This part is the tapered wall of a vacuum reducer, between two straight collars on one axis.

With the large collar's outer end corner as datum:
- at 0 mm, the collar is 127 mm outside and 121 mm inside; its last few millimetres can be bored out and its end bevelled to suit your wall;
- at 141 mm, a neck 70 mm outside and 66 mm inside begins; its end can be bevelled too.

Both joints must be vacuum tight and flush outside, and the bore should narrow evenly for gas flow. Inside is ultra-high vacuum, outside 1 bar, with bakes at 450 °C. A hung pump adds bending of 50 Nm at the large end and 30 Nm at the small end. The whole reducer has to stay light, so spend no metal needlessly. We build 200 a year, in small batches.

Going from 127 to 70 mm over 141 mm gives a straight taper with a half angle of 11.4°. A straight taper unrolls into a flat ring sector of about 71°, so I laser cut it from 304L sheet, roll it along its generators, weld the seam and dress it flush. Small batches do not justify forming dies.

The sheet is 2 mm, equal to the neck's wall, so that joint has no jump in thickness. Strength doesn't ask for more: hoop stress at the large end is about 0.1 × 63.5 / 2 = 3 MPa, and bending at the small end is 30,000 / 7,100 = 4 MPa.

Both ends are trimmed on a lathe, square to the sheet. The bevels that meet these edges go on the collars. The outer corners land on 127 and 70 mm, flush with the neighbours.

The model, in CadQuery:

```python
"""Cone. Rolled from sheet and trimmed at both ends, large end on z = 0."""

import cadquery as cq
from math import atan2, cos, sin

LENGTH = 225  # whole reducer, end to end
LARGE = dict(tube=127, collar=42)
SMALL = dict(tube=70, collar=24)
SEAT_DEPTH = 9  # from each end of the reducer to the start of its collar
SHEET = 2  # cone wall
CONE_START = SEAT_DEPTH + LARGE["collar"]
CONE_LENGTH = LENGTH - CONE_START - SMALL["collar"] - SEAT_DEPTH
TAPER = atan2((LARGE["tube"] - SMALL["tube"]) / 2, CONE_LENGTH)  # half angle


def cone_edge(end, z):
    """Outer and inner corner of the cone's edge, which is square to the sheet."""
    return [(end["tube"] / 2, z), (end["tube"] / 2 - SHEET * cos(TAPER), z - SHEET * sin(TAPER))]


cone = (
    cq.Workplane("XZ")
    .polyline([*reversed(cone_edge(LARGE, 0)), *cone_edge(SMALL, CONE_LENGTH)])
    .close()
    .revolve(360, (0, 0, 0), (0, 1, 0))
)

result = cone
```
